Behind the head of our giant grasshopper a saddle-shaped shield covers the service opening in its back. It must lift off by hand and look like part of the insect.

Datum: the floor under the front post; y runs to the rear, z up. The shield lies on the body's rounded skin:

| y | half width | widest at z | top at z |
|---|---|---|---|
| -275 | 279 | 1,520 | 1,921 |
| 160 | 347 | 1,340 | 1,863 |
| 800 | 345 | 1,270 | 1,765 |

The opening reaches from y = -190 to about 340 along the top, and down to z = 1,690 on both sides. A 30 mm band of hook-and-loop tape, 2 mm thick, runs round it. The turning head comes back to y = -335, so stay behind -325. Rain runs over the shield, and gusts press or lift with about 165 Pa. Twelve a year, and nobody here carves.

A cover that is lifted off by hand and fits a doubly curved back should be light and give a little, so I mould it in self-skinning foam, coloured through. A mould gives the same fit on each figure without carving.

The underside follows the body's skin. The shield is 24 mm thick. With its rim it runs from about y = -315 to about y = 610 along the top and hangs down to about z = 1,360 at the sides. So it overlaps the opening by over 100 mm in front and at the opening's rear lower corners, and by far more elsewhere: room for the 30 mm tape, and a long way in for rain. An underside cut to the bare skin would leave no room for the tape's thickness, and the shield would stand 2 mm off the skin. So a recess 2 mm deep runs along the tape. Seen from the side it is 34 mm wide, which clears the tape by 2 mm at each edge; where the grooves cross it, 14 mm of foam remain.

A rounded rim stands 10 mm above the rest. It stiffens the free edge, where fingers pull, and reads as the edge of an insect's shield. In front nothing passes y = -319, so it stays clear of the head. Two cross grooves, 8 mm deep, divide the back and leave 16 mm of foam under them outside the recess.

The model, in build123d:

```python
"""Neck shield."""

import math
from functools import cache
from build123d import *

BODY = [
    (-320, 260, 1268, 1912, 2.2, 1560), (-275, 279, 1220, 1921, 2.2, 1520), (-170, 303, 1140, 1912, 2.2, 1440),
    (0, 330, 1022, 1892, 2.3, 1370), (160, 347, 980, 1863, 2.3, 1340), (400, 353, 955, 1818, 2.3, 1315),
    (620, 350, 940, 1785, 2.3, 1290), (800, 345, 920, 1765, 2.3, 1270), (1000, 340, 880, 1745, 2.3, 1250),
    (1280, 340, 825, 1710, 2.3, 1215), (1645, 345, 752, 1655, 2.3, 1170), (2010, 345, 712, 1595, 2.3, 1130),
    (2375, 332, 708, 1535, 2.3, 1100), (2740, 297, 745, 1470, 2.3, 1090), (3105, 237, 803, 1402, 2.2, 1095),
    (3320, 187, 862, 1355, 2.1, 1105), (3480, 140, 948, 1305, 2, 1125), (3640, 82, 1030, 1238, 2, 1135),
    (3755, 22, 1108, 1162, 2, 1135)]
GROOVE, GROOVE_DEPTH = 20, 8
SHIELD_THICK, SHIELD_RIM, SHIELD_RIM_PROUD = 24, 52, 10
SHIELD_EDGE = [(-286, 2000), (-290, 1800), (-292, 1640), (-280, 1500), (-212, 1414), (-50, 1392), (140, 1392),
               (262, 1478), (360, 1630), (470, 1728), (585, 1790), (760, 1890)]
SHIELD_GROOVES = (-95, 125)
HATCH = [(-190, 2000), (-190, 1690), (270, 1690), (420, 2000)]          # the opening under the shield
TAPE_WIDTH, TAPE_THICK, TAPE_PLAY = 30, 2, 2            # hook-and-loop tape round it, and the recess's play at each edge
Y = Vector(0, 1, 0)
FAR = 6000
ALL = (-FAR, FAR)


def oval(plane, station, half, low, high, full, widest=None, halved=False, seam=0):
    """A section square to the plane's normal: half wide along its x, low to high along its y; full 2 is an ellipse."""
    widest = (low + high) / 2 if widest is None else widest
    points = []
    for k in range(seam, seam + (13 if halved else 24)):
        across, up = math.sin(k * math.pi / 12), -math.cos(k * math.pi / 12)
        reach = (abs(across) ** full + abs(up) ** full) ** (-1 / full)
        points.append(plane.from_local_coords((half * across * reach, widest + up * reach * (high - widest if up > 0 else widest - low), station)))
    if halved:
        start = plane.x_dir * (points[1] - points[0]).dot(plane.x_dir)
        return Wire([Edge.make_spline(points, [start, -start], parameters=list(range(13)), scale=False), Edge.make_line(points[-1], points[0])])
    return Wire([Edge.make_spline(points, periodic=True, parameters=list(range(25)))])


def between(rows, station):
    """The row at a station, on straight lines between the given ones."""
    a, b = next(((a, b) for a, b in zip(rows, rows[1:]) if station <= b[0]), rows[-2:])
    return [u + (v - u) * (station - a[0]) / (b[0] - a[0]) for u, v in zip(a, b)]


def even(rows, count):
    """Rows at even steps, on curves through the given ones that never overshoot them."""
    steps = [math.hypot(b[0] - a[0], max(abs(v - u) for u, v in zip(a[1:4], b[1:4]))) for a, b in zip(rows, rows[1:])]
    rates = [[(v - u) / h for u, v in zip(a, b)] for a, b, h in zip(rows, rows[1:], steps)]
    slopes = [rates[0], *([2 * p * q / (p + q) if p * q > 0 else 0 for p, q in zip(a, b)] for a, b in zip(rates, rates[1:])), rates[-1]]
    out = []
    for i in range(count):
        s, k = i * sum(steps) / (count - 1), 0
        while k < len(steps) - 1 and s > steps[k]:
            s, k = s - steps[k], k + 1
        t, h = s / steps[k], steps[k]
        out.append([(1 + 2 * t) * (1 - t) ** 2 * a + t * (1 - t) ** 2 * h * p + t * t * (3 - 2 * t) * b + t * t * (t - 1) * h * q
                    for a, b, p, q in zip(rows[k], rows[k + 1], slopes[k], slopes[k + 1])])
    return out


def lofted(rows, plane, count=24, **how):
    return Solid.make_loft([oval(plane, *row, **how) for row in even(rows, count)])


def relief(spots, width, heights, round_top=True):
    """A ridge through spots (point, normal) of a skin, so wide there and so high above it; its foot lies under the skin."""
    path, rings, high = Edge.make_spline([p for p, _ in spots], parameters=list(range(len(spots)))), [], max(heights)
    for (point, normal), height in zip(spots, heights):
        side, top = path.tangent_at(point).cross(normal).normalized() * width, point + normal * height
        if round_top:
            a, b = (top - normal * (2 * high) + side * way for way in (0.7, -0.7))
            rings.append(Wire([Edge.make_bezier(a, top + normal * (2 * high), b), Edge.make_line(b, a)]))
        else:
            rings.append(Wire.make_polygon([top - normal * (2 * high) + side, top, top - normal * (2 * high) - side]))
    return Solid.make_loft(rings)


def block(x, y, z):
    return Solid.make_box(x[1] - x[0], y[1] - y[0], z[1] - z[0], Plane((x[0], y[0], z[0])))


def across(outline):
    """All that lies behind an outline drawn in (y, z)."""
    return Solid.extrude(Plane.YZ.offset(-1000) * Face(outline), (2000, 0, 0))


ALONG_BODY = Plane((0, 0, 0), x_dir=(1, 0, 0), z_dir=(0, -1, 0))


@cache
def body_loft(grown=0, halved=True):
    rows = [(-y, half + grown, low - grown, high + grown, full, widest) for y, half, low, high, full, widest in BODY]
    return lofted(rows, ALONG_BODY, 34, halved=halved)


def ring_groove(y, grown=0):
    """The groove round the left of the body at y."""
    _, half, low, high, full, widest = between(even(BODY, 200), y)
    ring = oval(ALONG_BODY, -y, half + grown, low - grown, high + grown, full, widest).edge()
    steps = [(k - 1) / 32 % 1 for k in range(19)]
    return relief([(ring @ u, (ring % u).cross(Y)) for u in steps], GROOVE, [GROOVE_DEPTH] * len(steps), False)


def hatch(grown=0):
    with BuildSketch() as outline:
        Polygon(*HATCH, align=None)
        if grown:
            offset(amount=grown)
    return across(outline.sketch.face().outer_wire())


def shield_outline():
    edge = Edge.make_spline([Vector(p) for p in SHIELD_EDGE])
    corner = Vector(SHIELD_EDGE[-1][0], SHIELD_EDGE[0][1])
    return across(Wire([edge, Edge.make_line(edge @ 1, corner), Edge.make_line(corner, edge @ 0)]))


seat = (body_loft() & shield_outline()).faces().filter_by(GeomType.BSPLINE).sort_by(SortBy.AREA)[-1]
edge = seat.edges().sort_by(SortBy.LENGTH)[-1]
spots = [(edge @ (k / 28), seat.normal_at(edge @ (k / 28))) for k in range(29)]
spots = [(spots[0][0] * 2 - spots[1][0], spots[0][1]), *spots, (spots[-1][0] * 2 - spots[-2][0], spots[-1][1])]
with BuildPart() as shield:
    add(body_loft(SHIELD_THICK) & shield_outline())
    add([ring_groove(y, SHIELD_THICK) for y in SHIELD_GROOVES], mode=Mode.SUBTRACT)
    add(relief(spots, SHIELD_RIM, [SHIELD_THICK + SHIELD_RIM_PROUD] * len(spots)) & block((0, FAR), (BODY[0][0] + 1, FAR), ALL))
    add(body_loft(), mode=Mode.SUBTRACT)
    # The tape's recess, so that the shield lies on the skin
    add(body_loft(TAPE_THICK) & (hatch(TAPE_WIDTH + TAPE_PLAY) - hatch(-TAPE_PLAY)), mode=Mode.SUBTRACT)
    mirror(about=Plane.YZ)

result = shield.part
```
